The last gear of a small servo turns the user's horn ±90 degrees, in grease. Origin: its axis, at the lower bearing's lower face.
- Lower bearing 4x9x2.5 mm, its bore on a fixed post; upper bearing 6x10x2.5 mm, from z 7.8.
- Driver at x −8: 10 teeth, module 0.4, 20 degrees, shift +0.5, ratio 3:1, z 1.55 to 5. Above it on the same axis turns a wheel 11.7 mm across, z 5 to 6.8.
- Fixed stop faces at x −1.2, y ±5.3 to ±6.3, up to z 1.6.
- A sensor tongue, 1.1 mm thick and 1.29 over its crush ribs, reaches z 3.95.
- Horn: 25-tooth spline, 5.9 mm across, M3 screw, 3.4 mm above the cover's top at z 11.2.
- The case is 13 mm wide inside.
- Load: 0.64 N m, with 43 N sideways at z 13.6.
- 20,000 a year.

Gear, spline, stop lug and sensor slot belong on one piece. A hob would cut into the lug, which reaches out past the tooth roots. At this volume metal injection moulding forms them together, in 16MnCr5 that is hardened at the teeth.

The wheel has 30 teeth, 2.8 mm of face and 12.4 mm over the tips. Moulded root fillets of 0.2 mm ease the notch. The lower bearing sits inside the hub, which saves height.

The neighbouring wheel comes within 2.15 mm of the axis. A neck of 3.9 mm passes it, with R0.5 at both ends; torsion is 16 × 640/(π × 3.9³) = 55 MPa. The neck would lock in the mould, so it is turned afterwards.

A 6.8 mm collar ends 0.1 mm below the upper bearing, which slides over the spline onto a ground 5.99 mm seat. The lug is 2.4 mm wide and drops 0.6 mm below the hub for more contact. The slot is 1.2 mm wide, to crush the tongue's ribs.

The part in CadQuery (millimetres):

```python
"""Output gear."""

from math import acos, cos, hypot, pi, radians, sin, tan
import cadquery as cq

INNER_DRAFT = 0.5
LEAD_IN = 0.3


class Gear:
    def __init__(self, module, teeth, shift, addendum=1, pressure_angle=20, backlash=0.015, root_fillet=0):
        self.module = module
        self.teeth = teeth
        self.shift = shift
        self.addendum = addendum
        self.pressure_angle = pressure_angle
        self.backlash = backlash
        self.root_fillet = root_fillet  # radius at the tooth roots; 0 leaves them without one

    @property
    def pitch_d(self):
        return self.module * self.teeth

    @property
    def tip_d(self):
        return self.module * (self.teeth + 2 * self.addendum + 2 * self.shift)

    @property
    def root_d(self):
        return self.module * (self.teeth - 2.5 + 2 * self.shift)


SHIFT = 0.5  # the driver is shifted outward, this wheel inward
COARSE = 0.4
OUTPUT_WHEEL = Gear(COARSE, 30, -SHIFT, root_fillet=0.2)
HUB_D, HUB_H, OUTPUT_FACE = 10.4, 1.8, 2.8
NECK_D, NECK_L, NECK_R, COLLAR_D, COLLAR_H = 3.9, 2.5, 0.5, 6.8, 0.6  # the wheel above the driver runs in the neck, under the upper bearing
LOWER_BEARING, UPPER_BEARING = (4, 9, 2.5), (6, 10, 2.5)  # 684 and MR106: bore, outside, width
RECESS_GRIP = 0.01
RING_SLIP = 0.01
RING_RELIEF = 0.2
RELIEF_D = 7.9
SEAT_D, RECESS_D = UPPER_BEARING[0] - RING_SLIP, LOWER_BEARING[1] - RECESS_GRIP
SPLINE, SPLINE_D, SPLINE_CHAMFER = Gear(0.22, 25, 0.35, 1, 30, 0), 5.9, 0.35  # 25T servo horn spline, 5.9 across
OUTPUT_L = 14.6
HORN_THREAD, HORN_PITCH, HORN_THREAD_L, HORN_DRILL_L, HORN_SINK_D = 3, 0.5, 5, 6, 3.5  # M3 horn screw
SLOT_W, SLOT_L, SLOT_DEPTH, SLOT_CHAMFER = 1.2, 3.2, 1.4, 0.2
LUG_W = 2.4
LUG_REACH = 6.15
LUG_DROP = 0.6
NECK_Z = HUB_H + OUTPUT_FACE
SEAT_Z = NECK_Z + NECK_L + COLLAR_H
SPLINE_Z = SEAT_Z + UPPER_BEARING[2]
SLOT_Z = LOWER_BEARING[2] + RING_RELIEF


def level(z):
    return cq.Workplane("XY", origin=(0, 0, z))


def toothed(gear, z, height, tip_r):
    """Involute teeth out to tip_r, one of them on +x."""
    angle = radians(gear.pressure_angle)
    base_r, root_r = gear.pitch_d / 2 * cos(angle), gear.root_d / 2
    foot_r = base_r if base_r > root_r + gear.module / 10 else root_r
    mid_r = (2 * foot_r + tip_r) / 3
    thickness = gear.module * (pi / 2 + 2 * gear.shift * tan(angle)) - gear.backlash

    def point(pitches, side, r):
        roll = acos(min(base_r / r, 1))
        half = thickness / gear.pitch_d + (tan(angle) - angle) - (tan(roll) - roll)
        at = 2 * pi * pitches / gear.teeth + side * half
        return r * cos(at), r * sin(at)

    outline = level(z).moveTo(*point(0, -1, root_r))
    for k in range(gear.teeth):
        if foot_r > root_r:
            outline = outline.lineTo(*point(k, -1, foot_r))
        outline = (
            outline.threePointArc(point(k, -1, mid_r), point(k, -1, tip_r))
            .threePointArc(point(k, 0, tip_r), point(k, 1, tip_r))
            .threePointArc(point(k, 1, mid_r), point(k, 1, foot_r))
        )
        if foot_r > root_r:
            outline = outline.lineTo(*point(k, 1, root_r))
        outline = outline.threePointArc(point(k + 0.5, 0, root_r), point(k + 1, -1, root_r))
    teeth = outline.close().extrude(height)
    if gear.root_fillet:
        teeth = (
            teeth.edges("|Z")
            .filter(lambda e: hypot(e.Center().x, e.Center().y) < root_r + 0.01)
            .fillet(gear.root_fillet)
        )
    return teeth


def tooth_gaps(gear, z, height):
    """All that lies outside a gear's teeth."""
    teeth = toothed(gear, z, height, gear.tip_d / 2 + 0.05 * gear.module)
    return level(z).circle(gear.tip_d).extrude(height).cut(teeth)


def output_outline():
    """Outside of the output gear as (radius, z), from its lower end up."""
    seat_r, spline_r = SEAT_D / 2, SPLINE_D / 2
    return [(HUB_D / 2 - 0.2, 0), (HUB_D / 2, 0.2), (HUB_D / 2, HUB_H), (OUTPUT_WHEEL.tip_d / 2, HUB_H), (OUTPUT_WHEEL.tip_d / 2, NECK_Z),
            (NECK_D / 2, NECK_Z), (NECK_D / 2, NECK_Z + NECK_L), (COLLAR_D / 2, NECK_Z + NECK_L), (COLLAR_D / 2, SEAT_Z),
            (seat_r, SEAT_Z), (seat_r, SPLINE_Z), (spline_r, SPLINE_Z + LEAD_IN), (spline_r, OUTPUT_L - SPLINE_CHAMFER), (spline_r - SPLINE_CHAMFER, OUTPUT_L)]


gear = (
    cq.Workplane("XZ")
    .polyline([(0, 0), *output_outline(), (0, OUTPUT_L)])
    .close()
    .revolve(360, (0, 0, 0), (0, 1, 0))
    .edges(cq.selectors.RadiusNthSelector(0))  # both ends of the neck
    .fillet(NECK_R)
)
for teeth, z0, z1 in ((OUTPUT_WHEEL, HUB_H, NECK_Z), (SPLINE, SPLINE_Z + LEAD_IN, OUTPUT_L)):
    gear = gear.cut(tooth_gaps(teeth, z0, z1 - z0))
gear = (
    gear.faces(">Z").workplane()
    .cskHole(HORN_THREAD, HORN_SINK_D, 90, HORN_THREAD_L)
    .faces(">Z").workplane()
    .hole(HORN_THREAD - HORN_PITCH, HORN_DRILL_L)
)

# stop lug, bearing recess and drive slot
lug_l = LUG_REACH - RECESS_D / 2 - LEAD_IN
lug = (
    level(HUB_H)
    .center(LUG_REACH - lug_l / 2, 0)
    .rect(lug_l, LUG_W)
    .extrude(-HUB_H - LUG_DROP, taper=INNER_DRAFT)
)
recess = (
    cq.Workplane("XZ")
    .polyline([
        (0, 0), (RECESS_D / 2 + LEAD_IN / 2, 0), (RECESS_D / 2, LEAD_IN),
        (RECESS_D / 2, LOWER_BEARING[2]), (0, LOWER_BEARING[2]),
    ])
    .close()
    .revolve(360, (0, 0, 0), (0, 1, 0))
)
gear = (
    gear.union(lug)
    .cut(recess)
    .cut(level(0).circle(RELIEF_D / 2).extrude(SLOT_Z))
    .cut(level(SLOT_Z).slot2D(SLOT_L, SLOT_W).extrude(SLOT_DEPTH))
    .edges(cq.selectors.BoxSelector(
        (-SLOT_L, -SLOT_W, SLOT_Z - 0.1), (SLOT_L, SLOT_W, SLOT_Z + 0.1), boundingbox=True
    ))
    .chamfer(SLOT_CHAMFER)
)

result = gear
```
